- The operator's hand swings this lever. It carries two springs across a toggle, which then snaps the switch on or off.
- Datum: its fulcrum, two 4 mm pins in a fixed frame 18.4 mm wide. It swings 22 degrees either side of the line to the toggle's pivot, 32 mm away.
- Springs: 14 mm in diameter, 19.5 mm either side of the middle plane, hooked on a 6 mm pin 70 mm along the lever.
- Drive link: a 4 mm pin 56 mm along and 17 mm toward the off side. It lies outside one of the lever's two sides, is pinned to that side only, and pulls with up to 19.5 Nm / 38 mm = 510 N.
- Toggle: a 6 mm knee pin 22 mm from the toggle's pivot and a 5 mm kick pin at 11.5 mm swing 23 degrees either side of the same line. Both cross the lever's sides.
- Moving to off, the lever must push the kick pin from mid-swing onward, so that a stuck contact is forced.
- Greased. 1,000 a year.

In closing, the lever only moves spring ends. In opening it also pushes the kick pin, and with a stuck contact it becomes a crowbar: 510 N x 56 / 20.5 = 1,400 N on the kick pin, which is then near mid-swing. That load sets the choice of S355, laser cut in 2 mm sheet and folded into a channel. The link pulls on one side, which takes most of the load. Taken alone, that side has 1,400 - 510 = 890 N at its fulcrum, half through each of the 6 x 2 mm strips either side of its window. The longer strip, 18.5 mm, then bends at 445 N x 9.25 mm / 12 mm3 = 340 N/mm2, only just under the yield point of 355.

- **Width:** 19 mm inside leaves 0.3 mm a side over the frame. The outside, 23 mm, clears the springs by 1 mm a side.
- **Window:** each side is cut out so that the knee and kick pins swing freely while the springs throw the toggle.
- **Shoulder:** one edge of the window, 18.5 to 26 mm from the fulcrum, meets the kick pin about 21 degrees after the lever leaves on.
- **Web:** it joins the sides beyond the spring pin, 4 mm clear of it.
- **Holes:** 5.97 mm, reamed, grips the spring pin; 4.2 mm, drilled, lets the other pins turn.

CAD program (OpenSCAD, mm):

```openscad
// Toggle lever. The knee swings in its window, whose shoulder drives the kick pin.
// That forces stuck contacts open; a weld stops the handle 20 degrees short of off.

$fn = 96;

THIN = 2;
PRESS = 0.03;
THROW = 26;
LUG_PIVOT = [24, 5];
LEVER_GAP = 19;
PIN_HOLE = 4.2;
DOWEL_D = 5;
SPRING_PIN_D = 6;
UPPER_L = 22;
LOWER_L = 26;
KICK_R = 11.5;
PAST_CENTRE = 2;
LEVER_BACK = 32;
LEVER_L = 70;
LEVER_SWING = 22;
LEVER_EAR = [56, -17];

function turn(v, angle) =
    [v.x * cos(angle) - v.y * sin(angle), v.x * sin(angle) + v.y * cos(angle)];

function ray(start, length, angle) = start + length * [cos(angle), sin(angle)];

function heading(a, b) = (atan2(b.y - a.y, b.x - a.x) + 360) % 360;

// The angle at a between the line to b and the first of two links that join a and b.
function elbow(a, first, b, second) =
    let (span = norm(b - a))
    acos((first^2 + span^2 - second^2) / (2 * first * span));

// Linkage points, measured from the axis of the switch's crossbar, which the toggle turns by THROW
WRIST = turn(LUG_PIVOT, -90);
ANCHOR = turn(LUG_PIVOT, -90 - THROW) + [UPPER_L + LOWER_L, 0];
KNEE_OFF = heading(ANCHOR, WRIST) + elbow(ANCHOR, UPPER_L, WRIST, LOWER_L);
KNEE_ON = 180 - PAST_CENTRE;
KICK = ray(ANCHOR, KICK_R, KNEE_OFF);
FULCRUM = ray(ANCHOR, LEVER_BACK, (KNEE_OFF + KNEE_ON) / 2);
LEVER_OFF = heading(FULCRUM, ANCHOR) - LEVER_SWING;

// The arc of radius r that rounds corner p between its neighbours a and b.
function fillet(a, p, b, r) =
    let (
        u = (a - p) / norm(a - p),
        v = (b - p) / norm(b - p),
        half = acos(u * v) / 2,
        centre = p + (u + v) / norm(u + v) * r / sin(half),
        from = p + u * r / tan(half) - centre,
        sweep = (180 - 2 * half) * sign(cross(p - a, b - p)),
        steps = max(2, ceil($fn * abs(sweep) / 360))
    )
    [for (i = [0 : steps]) centre + turn(from, sweep * i / steps)];

// A face from corners [x, y] or [x, y, radius].
module outline(corners) {
    n = len(corners);
    xy = [for (c = corners) [c.x, c.y]];
    polygon([
        for (i = [0 : n - 1])
            each len(corners[i]) > 2
                ? fillet(xy[(i + n - 1) % n], xy[i], xy[(i + 1) % n], corners[i][2])
                : [xy[i]]
    ]);
}

// A U that opens from its web's outer face at start toward end, with gap between its legs.
module channel(t, gap, start, end) {
    leg = gap / 2;
    outline([
        [end, -leg - t], [start, -leg - t, 2 * t], [start, leg + t, 2 * t], [end, leg + t],
        [end, leg], [start - t, leg, t], [start - t, -leg, t], [end, -leg]
    ]);
}

module holes(d, places) {
    for (p = places)
        translate(p)
            circle(d = d);
}

back = LEVER_L + 9;
kick = heading(FULCRUM, KICK) - LEVER_OFF + 1;
shoulder = [for (r = [18.5, 26]) turn([r, DOWEL_D / 2], kick)];

module lever() {
    intersection() {
        rotate([90, 0, 0])
            linear_extrude(height = 60, center = true)
                channel(THIN, LEVER_GAP, back, -10);

        linear_extrude(height = 30, center = true)
            difference() {
                outline([
                    [-7, 0, 20], [-3, -22, 8], [60, -22.5, 4], [back - 14, -12, 6],
                    [back - 7, -8, 1], [back + 1, -8], [back + 1, 8],
                    [back - 7, 8, 3], [20, 22, 15], [-3, 22, 8]
                ]);
                outline([
                    [6.5, 0, 5], [2, -16, 3], [20.5, -16, 3], [26, -7, 5],
                    [shoulder[1].x, shoulder[1].y, 1], [shoulder[0].x, shoulder[0].y, 0.5],
                    [13, 16, 6], [2, 16, 3]
                ]);
                holes(PIN_HOLE, [[0, 0], LEVER_EAR]);
                holes(SPRING_PIN_D - PRESS, [[LEVER_L, 0]]);
            }
    }
}

lever();
```
